This seal keeps rain and hose spray out of a mower's electronics, between chassis and lid. Its path is a rectangle of 356 × 200 mm on the centre line, with corner radii of 40 mm at the rear and 80 mm at the front. The chassis has a groove along it, 3.8 mm wide and 2.3 mm deep. The lid presses on it with a flat rib 2.8 mm wide, over the groove's middle; 13 screws beside it draw the rib level with the groove's edges. Nothing moves once it is shut, but it may be opened for repair and must then seal again. It sees sun-heated plastic, frost and damp for years. The class is IPX4. Quantity: 20,000 a year.

A round cord of 3 mm stands 0.7 mm out of the groove, so the lid squeezes it by 23 percent. Its section of 7.1 mm² fills 81 percent of the groove's 8.7 mm². The rubber has room to spread, and the lid still closes hard on the chassis.

EPDM stands weather and ozone and recovers after long squeezing, so the same seal can go back after a repair.

It is moulded as a closed loop of about 1,010 mm, already in the groove's shape. Cord cut from a reel would be cheaper to tool, but it has a glued joint that can leak, and it has to be coaxed round the 40 mm corners. The mould parts at the cord's sides, which keeps the flash off the faces that seal, top and bottom.

CAD program (CadQuery, mm):

```python
"""Tub seal."""

import cadquery as cq

TUB_REAR, TUB_FRONT, TUB_HALF, TUB_REAR_R, TUB_FRONT_R = -72, 284, 100, 40, 80  # centre line of the seal
SEAL_D = 3

path = (
    cq.Workplane("XY")
    .moveTo(TUB_REAR + TUB_REAR_R, -TUB_HALF)
    .lineTo(TUB_FRONT - TUB_FRONT_R, -TUB_HALF)
    .tangentArcPoint((TUB_FRONT, -TUB_HALF + TUB_FRONT_R), relative=False)
    .lineTo(TUB_FRONT, TUB_HALF - TUB_FRONT_R)
    .tangentArcPoint((TUB_FRONT - TUB_FRONT_R, TUB_HALF), relative=False)
    .lineTo(TUB_REAR + TUB_REAR_R, TUB_HALF)
    .tangentArcPoint((TUB_REAR, TUB_HALF - TUB_REAR_R), relative=False)
    .lineTo(TUB_REAR, -TUB_HALF + TUB_REAR_R)
    .tangentArcPoint((TUB_REAR + TUB_REAR_R, -TUB_HALF), relative=False)
    .close()
)

result = (
    cq.Workplane("YZ", origin=(TUB_REAR + TUB_REAR_R, -TUB_HALF, 0))
    .circle(SEAL_D / 2)
    .sweep(path)
)
```
